This is the port side wall of a 32 kg underwater vehicle: it joins the frame and guards what lies inside. 25 a year, sea water.

Neighbours touch its inner face. M4 points (X from stern, Z from lower edge):
- floor: X 70, 90, 230, 250, 510, 530, Z 11.5
- stern plate: X 32, 52, 108, Z 199
- bulkheads: X 233.5, 453.5, Z 143, 217, 300
- floats, bail: X 93, 203, 303, 323, 343, 363, 403, 473, 513, 533, Z 330
- skid float: X 236, 256, Z 30
- camera drive: X 540, 564, Z 188, 224
- thruster: (140.1, 147.1), (195.9, 151.9)
- gripper: (424, 63), (444, 63), (422, 30), (442, 30), (562, 24), (592, 49.5)
- lamp: (643, 162)

M3, trim weights: (290, 36), (332, 36).

A 110 mm jet leaves at (318, 161). Allow spare fixings. Nothing may snag outside. Room: X 0 to 680, Z 0 to 350, 20 mm outwards. Lifting hangs the vehicle's 314 N from the bail, which stands on both side walls. A jerk or a skewed pull can put as much on one side: this one must bear 314 N.

The plate must tie many neighbours together, let water through and add no weight in the sea. Polypropylene floats, so I rout it from 12 mm sheet. Countersinks take up to 2.5 mm of that, which leaves at least 9.5 mm under each head, and nothing stands out to snag.

Six windows open the plate. The largest clears the 110 mm jet. Posts about 40 mm wide stay behind both bulkheads, and a solid band from Z 131 to 210 carries the thruster and the stern plate. Window corners have 10 mm radii, so that they start no cracks.

The nose is an arc of 183 mm radius, which slides off obstacles, and the outer edges are rounded by 5 mm. Rows of 4.5 mm holes at a pitch of 20 take later equipment. A finer row at a pitch of 7 lets the trim weights move. Every hole is countersunk from outside, the spare ones too: in a plain hole, a countersunk head stands out by 1.7 mm (M3) or 2.2 mm (M4) and can snag. The countersinks are 6.7 mm wide for M3 and 9 mm for M4, so those of the finer row just clear each other.

CAD program (CadQuery, mm):

```python
"""Port plate, drawn flat: X from the stern, Y up from the lower edge (the brief's Z), Z inwards from mid-thickness, so that the outer face lies at Z = -6."""

import math
import cadquery as cq

CLEARANCE = {3: 3.4, 4: 4.5}  # ISO 273, medium
SINK = 2.24  # ISO 10642 head, times the thread
SIDES = (-1, 1)
LENGTH, HEIGHT = 667, 350
YELLOW_T = 12
SIDE_EDGE = 5
STERN_FOOT, STERN_RAKE, NOSE_START, NOSE_BAND, WINDOW_R = 39, 5, 538, 41, 10
NOSE_R = ((HEIGHT / 2) ** 2 + (LENGTH - NOSE_START) ** 2) / (2 * (LENGTH - NOSE_START))
WINDOWS = [[(52, 310), (60, 210), (213, 210), (205, 310)], [(68, 131), (76, 41), (229, 41), (221, 131)],
           [(245, 310), (268, 50), (413, 50), (435, 310)], [(475, 310), (469, 235), (519, 235), (525, 310)]]
NOSE_WINDOWS = [[(549, 235), (660, 235), (660, 330), (557, 330)], [(461, 131), (453, 41), (660, 41), (660, 131)]]
FLOOR_Z, STERN_Z, FLOAT_SCREW_Z = 11.5, 199, 330
ROW_PITCH = 20
HOLE_ROWS = [(24, 340, 4), (93, FLOAT_SCREW_Z, 4), (203, FLOAT_SCREW_Z, 4), (303, FLOAT_SCREW_Z, 7), (473, FLOAT_SCREW_Z, 4),
             (50, FLOOR_Z, 25), (32, STERN_Z, 2), (68, STERN_Z, 3), (236, 73, 2), (236, 30, 2)]  # first x, z, count
TRIM_ROW = (290, 36, 13, 7)  # first x, z, count, pitch
SPARE_HOLES = [(152, 158), (180, 158), (208, 158)]
BULKHEAD_X, BULKHEAD_SCREW_Z = (233.5, 453.5), (143, 217, 300)
STAND_SCREW = 28
UPPER_AT, UPPER_TILT = (168, 149.5), 5
TILT_X, TILT_Z = 552, 206
TILT_SCREWS, TILT_SPARE = [(x * 12, z * 18) for x in SIDES for z in SIDES], [(x * 19, z * 12) for x in SIDES for z in SIDES]
SIDE_LAMP_X = 643
SIDE_LAMP_HOLES = (162, 189)
RAIL_SCREWS = [(424, 63), (444, 63), (422, 30), (442, 30)]
RAIL_NOSE_SCREWS = [(562, 24), (592, 49.5)]  # they bear the arm when the vehicle is set down on its fingertips


def prism(points):
    return cq.Workplane("XY").polyline(points).close().extrude(YELLOW_T, both=True)


def side_sheet():
    """A plate about Z = 0, its edges rounded on both faces."""
    rake = math.tan(math.radians(STERN_RAKE))
    body = (
        cq.Workplane("XY")
        .moveTo(NOSE_START, HEIGHT)
        .lineTo(STERN_FOOT - HEIGHT * rake, HEIGHT)
        .lineTo(STERN_FOOT, 0)
        .lineTo(NOSE_START, 0)
        .threePointArc((LENGTH, HEIGHT / 2), (NOSE_START, HEIGHT))
        .close()
        .extrude(YELLOW_T / 2, both=True)
        .edges("|Z")
        .filter(lambda e: e.Center().x < NOSE_START / 2)
        .fillet(15)
    )
    fore = (
        cq.Workplane("XY")
        .moveTo(LENGTH - NOSE_R, HEIGHT / 2)
        .circle(NOSE_R - NOSE_BAND)
        .extrude(YELLOW_T, both=True)
    )
    for window in [prism(w) for w in WINDOWS] + [prism(w).intersect(fore) for w in NOSE_WINDOWS]:
        body = body.cut(window.edges("|Z").fillet(WINDOW_R))
    return body.faces("|Z").edges().fillet(SIDE_EDGE)


tilt = math.radians(UPPER_TILT)
stand_screws = [(UPPER_AT[0] + s * STAND_SCREW * math.cos(tilt), UPPER_AT[1] + s * STAND_SCREW * math.sin(tilt)) for s in SIDES]
x0, z0, count, pitch = TRIM_ROW
large = (
    [(x + i * ROW_PITCH, z) for x, z, n in HOLE_ROWS for i in range(n)]
    + [(x, z) for x in BULKHEAD_X for z in BULKHEAD_SCREW_Z]
    + stand_screws
    + [(TILT_X + x, TILT_Z + z) for x, z in TILT_SCREWS]
    + [(SIDE_LAMP_X, z) for z in SIDE_LAMP_HOLES]
    + RAIL_SCREWS
    + RAIL_NOSE_SCREWS
)
small = (
    [(x0 + i * pitch, z0) for i in range(count)]
    + SPARE_HOLES
    + [UPPER_AT]
    + [(TILT_X + x, TILT_Z + z) for x, z in TILT_SPARE]
)

outer_face = cq.Workplane(cq.Plane(origin=(0, 0, -YELLOW_T / 2), xDir=(1, 0, 0), normal=(0, 0, -1)))  # its Y points down
plate = side_sheet()
for points, size in ((large, 4), (small, 3)):
    # from outside, so that the trim weights' and any later heads lie flush
    plate = (
        plate.copyWorkplane(outer_face)
        .pushPoints([(x, -y) for x, y in points])
        .cskHole(CLEARANCE[size], SINK * size, 90)
    )

result = plate
```
